This panel is the right side of a toy dog's coat: what the child strokes, and what hides the skeleton.

Heights are from the floor, lengths from the collar's centre, widths from the mid-plane. The trunk runs from 40 mm ahead to 122 mm behind. A hard side cover under the cloth gives its form, about 42 mm out at mid-trunk and about 48 mm at shoulder and haunch.

- Lower seam to a flat belly piece at 43 mm.
- Seams to the left panel along the mid-plane; the back one is closed last.
- Neck: an oval of 40.5 × 35 mm half sizes at 103 mm, leaning 12° forward; the collar covers it.
- Tail: a round opening of 10.5 mm radius, 101 mm behind, at 119 mm.
- A leash plug with a 7 mm grip enters from the side, 59 mm behind, at 93 mm.

It must be soft and drawn over the skeleton without tearing. 100,000 a year.

The side swells over shoulder and haunch and turns up into neck and tail, so a flat piece would wrinkle. I shape 1.5 mm plush over a block and trim it to its seams.

The panel follows the hard cover closely, so the cover gives the dog its outline and the cloth needs little padding there. It runs in one piece from the lower hem at 43 mm to 119 mm, neck and tail root included. That leaves no cross seam on the flank, where a hand rests. The neck part runs up behind the collar, where it is drawn in from 35 to 31 mm on each side. At the tail the cloth draws in to the 10.5 mm opening.

The one hole is for the leash: 8.4 mm for a 7 mm grip, so the plug can be drawn out without catching the pile. It is pierced after shaping, when its place on the curved side is fixed.

The straight mid-plane edges meet the left panel. The one along the back stays open until the coat is on.

The part in CadQuery (millimetres):

```python
"""Body panel right. x runs toward the tail from a point 13 mm behind the collar's centre, y to the dog's right from the mid-plane, z up from the floor."""

import math
import cadquery as cq

TAIL_AT = (88, 0, 100)
PLUSH = 1.5
HEM_Z = 43
NAPE_Z = 119
COLLAR_AT, COLLAR_TILT = (-13, 0, 103), 12
TRUNK = [(-53, -43, 43, 29, 111, (2.2, 2.3), 71), (-6, -45, 45, 23, 111, (2.3, 2.4), 66), (30, -44, 44, 23, 111, (2.4, 2.4), 63),
         (64, -44, 44, 23, 115, (2.5, 2.4), 66), (109, -42, 42, 25, 117, (2.6, 2.4), 73)]
TRUNK_ENDS = (30, 26)
TRUNK_SWELLS = [((-17, -36, 44), (21, 14, 15), 9.5), ((-35, -30, 43), (8, 12, 12), 4),  # shoulders
                ((76, -36, 45), (23, 14, 19), 8.5), ((94, -30, 43), (8, 12, 12), 4.5),  # haunches
                ((101, -14, 103), (12, 16, 12), 2)]  # rump
NECK_X, NECK_Y, NECK_MID = 40.5, 35, 1.5  # half length, half width and middle under the collar
NECK = [(-30, -28, 28, -32, 32), (-14, -39, 39, -39, 44), *[(z, -NECK_Y, NECK_Y, NECK_MID - NECK_X, NECK_MID + NECK_X) for z in (-2, 2)],
        (8, -31, 31, -33, 35, 2.5), (16, -31, 31, -33, 35, 2.5), (34, -26, 26, -30, 28, 2.4)]  # it is drawn in behind the collar
NECK_SWELLS = [((4, -34, 3), (10, 12, 8), -2.4)]  # a dimple for the loop of a name tag, which hangs on the collar's left; the right side only mirrors it
TAIL_ROOT = [(-4, -20, 20, -26, 12), (8, -18, 18, -20, 16), (16, -12, 12, -12, 12), (19, -10.5, 10.5, -10.5, 10.5), (26, -9, 9, -9, 9)]
CORD_AT = (46, 93)
PLUG_WAY = 8.4
COLLAR_PLACE = cq.Location(COLLAR_AT, (0, 1, 0), -COLLAR_TILT)


def rounded(row, depth):
    """Rows that close an end with a dome."""
    s, u0, u1, v0, v1, top, bottom, mid = row
    u = (u0 + u1) / 2
    return [(s + depth * (1 - math.sqrt(1 - f * f)), u + (u0 - u) * f, u + (u1 - u) * f, mid + (v0 - mid) * f, mid + (v1 - mid) * f, 2 + (top - 2) * f, 2 + (bottom - 2) * f, mid)
            for f in (0.12, 0.25, 0.4, 0.55, 0.7, 0.8, 0.9, 0.96, 0.99, 1)]


def even(rows, count=36):
    """Rows at even steps, on curves that pass through the given ones and never overshoot them."""
    steps = [math.hypot(b[0] - a[0], max(abs(v - u) for u, v in zip(a[1:5], b[1:5]))) for a, b in zip(rows, rows[1:])]
    rates = [[(v - u) / h for u, v in zip(a, b)] for a, b, h in zip(rows, rows[1:], steps)]
    slopes = [rates[0], *([2 * p * q / (p + q) if p * q > 0 else 0 for p, q in zip(a, b)] for a, b in zip(rates, rates[1:])), rates[-1]]
    out = []
    for i in range(count):
        s, k = i * sum(steps) / (count - 1), 0
        while k < len(steps) - 1 and s > steps[k]:
            s, k = s - steps[k], k + 1
        t, h = s / steps[k], steps[k]
        out.append([(1 + 2 * t) * (1 - t) ** 2 * a + t * (1 - t) ** 2 * h * p + t * t * (3 - 2 * t) * b + t * t * (t - 1) * h * q
                    for a, b, p, q in zip(rows[k], rows[k + 1], slopes[k], slopes[k + 1])])
    return out


def section(row, count=32):
    """Points round one row, a superellipse."""
    s, u0, u1, v0, v1, top, bottom, mid = row
    points = []
    for k in range(count):
        c, r = math.cos(math.tau * k / count), math.sin(math.tau * k / count)
        n, high = (top, v1 - mid) if r > 0 else (bottom, mid - v0)
        full = (abs(c) ** n + abs(r) ** n) ** (-1 / n)
        points.append(cq.Vector(s, (u0 + u1) / 2 + (u1 - u0) / 2 * full * c, mid + high * full * r))
    return points


def pushed(rings, height):
    """The rings with each point moved outward by height(point)."""
    out = []
    for i, ring in enumerate(rings):
        behind, ahead = rings[max(i - 1, 0)], rings[min(i + 1, len(rings) - 1)]
        out.append([p + (ring[(k + 1) % len(ring)] - ring[k - 1]).cross(ahead[k] - behind[k]).normalized() * height(p) for k, p in enumerate(ring)])
    return out


def lofted(rings, wall, placed):
    """A smooth solid through rings that follow each other along x, with flat ends."""
    rings = pushed(rings, lambda p: -wall)
    for i in (0, -1):
        level = sum(p.x for p in rings[i]) / len(rings[i])
        rings[i] = [cq.Vector(level, p.y, p.z) for p in rings[i]]
    wires = []
    for ring in rings:
        edge = cq.Edge.makeSpline([cq.Vector(*placed(p)) for p in ring], periodic=True, parameters=list(range(len(ring) + 1)))
        wires.append(cq.Wire.assembleEdges([edge]))
    return cq.Solid.makeLoft(wires)


def body(rows, wall=0, start=0, end=0, swells=(), upright=False):
    """A smooth solid through rows along x (u is y, v is z) or upright along z (v is x), closed by domes of depth start and end; wall moves its skin inward."""
    def placed(p):
        return (p.z, p.y, p.x) if upright else p.toTuple()

    def swell(p):
        x, y, z = placed(p)
        return sum(high * math.exp(-((x - cx) / rx) ** 2 - ((y - side * cy) / ry) ** 2 - ((z - cz) / rz) ** 2) for (cx, cy, cz), (rx, ry, rz), high in swells for side in (1, -1))

    rows = [(*r[:5], *(n if isinstance(n := r[5] if len(r) > 5 else 2, tuple) else (n, n)), r[6] if len(r) > 6 else (r[3] + r[4]) / 2) for r in rows]
    rows = (rounded(rows[0], start) if start else rows[:1]) + rows[1:-1] + (rounded(rows[-1], -end)[::-1] if end else rows[-1:])
    return lofted(pushed([section(row) for row in even(rows)], swell), wall, placed)


def body_shape(wall=0):
    trunk = body(TRUNK, wall, *TRUNK_ENDS, TRUNK_SWELLS)
    neck = body(NECK, wall, swells=NECK_SWELLS, upright=True).moved(COLLAR_PLACE)
    tail_root = body(TAIL_ROOT, wall, upright=True).moved(cq.Location(TAIL_AT))
    return cq.Workplane(obj=trunk).union(neck).union(tail_root)


def make_body_panel_left():
    room = cq.Workplane().box(600, 300, NAPE_Z - HEM_Z, centered=False).translate((-300, -300, HEM_Z))
    return body_shape().intersect(room).cut(body_shape(PLUSH))


plug_way = cq.Workplane("XZ").center(*CORD_AT).circle(PLUG_WAY / 2).extrude(-60)  # for the leash's plug

result = make_body_panel_left().mirror("XZ").cut(plug_way)
```
